- Covers two AA cells under a child's toy. It opens by thumb, without tools, and must not fall off in play.
- Datum: x back from the drive's output axis, y from the middle, z up; the toy's underside is z -15.
- Opening: x 16.3 to 75.1, y ±17.6, with a ceiling at z -12.7 along its edges.
- Six rails in it, each 7 mm long, centred at x 24, 44 and 64. They fill y 16.4 to 17.6 on both sides, up to z -13.95. Stops allow 8 mm of travel to the rear.
- Ahead of the opening the floor is 1.5 mm thick, with a window at x 8.95 to 13.95, 5 mm wide. A way 4.8 mm wide leads there above the floor.
- The cells' lowest lines are at y ±7.4, z -13.45.
- Indoor use, opened many times; 30,000 a year.

The lid slides, because rails hold it along both sides while a single catch only has to stop it moving back. It is an ABS moulding, 1.5 mm thick, so that its inner face stays just under the cells.

Six tongues, 1 mm thick, overlap the rails by 1 mm. Each is 7 mm long, so the 8 mm travel frees it and the lid drops out.

The latch is an arm of the lid itself, 4 mm wide and 2.2 mm thick, flush with the outside. From its root to the barb it is about 19 mm long. Lifting the barb by its 1 mm depth strains the root by 1.5 × 2.2 × 1 / 19² = 0.9 %, which ABS stands repeatedly. The barb's rear face slopes, so a firm push of the thumb rides it out of the window; I estimate 9 N, still to be tested. Four shallow grooves give the thumb its grip.

CAD program (build123d, mm):

```python
"""Battery lid. It is laid in and slid forward, its tongues over the rails, until the barb of its latch drops into the floor"""

from build123d import *

CASE = (90.2, 50.2, 30.0)  # at its rim
CASE_MIDDLE = 30.0
CASE_WALL = 1.5
RIB, PLAY = 1.2, 0.1  # inner walls, and the play of pieces that are shut in
TOP = CASE[2] / 2
REAR = CASE_MIDDLE + CASE[0] / 2
FLOOR = CASE_WALL - TOP
BAY_FRONT = 17.8
BAY_REAR = 72.2
BAY_SIDE = 14.9
LID_SIDE = 16.1
LID_TONGUE = 17.4
LID_TONGUE_Z = (-13.9, -12.9)
LID_TABS = (24, 44, 64)
LID_TAB = 7.0
LID_GRIPS, LID_GRIP = (58, 61, 64, 67), (1.2, 18, 0.4)
LATCH = (4.0, 2.2)
LATCH_ROOT = 32.0
LATCH_TIP = 9.8
LATCH_FINGER = 1.5
LATCH_BARB, LATCH_FLANKS = 1.0, (2.4, 0.8, 0.85)  # its depth, and the lengths of lead-in, crest and catch
LID_FRONT = BAY_FRONT - RIB - 0.2
UP = (Align.CENTER, Align.CENTER, Align.MIN)


def slab(xs, ys, z0, z1, taper=0.0):
    """A rectangular rib or pocket that narrows from z0 toward z1."""
    with BuildPart() as body:
        with BuildSketch(Plane.XY.offset(z0)):
            with Locations((sum(xs) / 2, sum(ys) / 2)):
                Rectangle(abs(xs[1] - xs[0]), abs(ys[1] - ys[0]))
        extrude(amount=z1 - z0, taper=taper)
    return body.part


front, back, finger = LID_FRONT, REAR - PLAY, FLOOR + 0.05
with BuildPart() as part:
    add(slab((front, back), (-LID_SIDE, LID_SIDE), -TOP, FLOOR))
    for s in (1, -1):
        add(slab((front, back), (s * (BAY_SIDE + 0.1), s * LID_SIDE), FLOOR, LID_TONGUE_Z[1]))
        for x in LID_TABS:
            add(slab((x - LID_TAB / 2, x + LID_TAB / 2), (s * (BAY_SIDE + 0.1), s * LID_TONGUE), *LID_TONGUE_Z))
    add(slab((BAY_REAR + 0.3, back), (-LID_SIDE, LID_SIDE), FLOOR, LID_TONGUE_Z[1]))
    add(slab((front, LATCH_ROOT), (-LATCH[0] / 2 - 1, LATCH[0] / 2 + 1), -TOP, FLOOR), mode=Mode.SUBTRACT)
    lead_in, crest, catch = LATCH_FLANKS
    back_of_arm, step = LATCH[1] - TOP, front + 0.3
    with BuildSketch(Plane.XZ):
        Polygon((LATCH_TIP, finger + LATCH_FINGER), (LATCH_TIP, finger + 0.15), (LATCH_TIP + lead_in, finger - LATCH_BARB),
                (LATCH_TIP + lead_in + crest, finger - LATCH_BARB), (LATCH_TIP + lead_in + crest + catch, finger), (step, finger), (step, -TOP),
                (LATCH_ROOT + 8, -TOP), (LATCH_ROOT + 8, FLOOR), (LATCH_ROOT + 3, back_of_arm), (step + 3, back_of_arm), (step + 1.5, finger + LATCH_FINGER), align=None)
    extrude(amount=LATCH[0] / 2, both=True)
    chamfer(part.edges().filter_by(Axis.X).group_by(Axis.Z)[-1], LATCH_FINGER / 2)  # lifted, it passes between the cells
    with Locations(*[(x, 0, -TOP) for x in LID_GRIPS]):
        Box(*LID_GRIP, align=UP, mode=Mode.SUBTRACT)

result = part.part
```
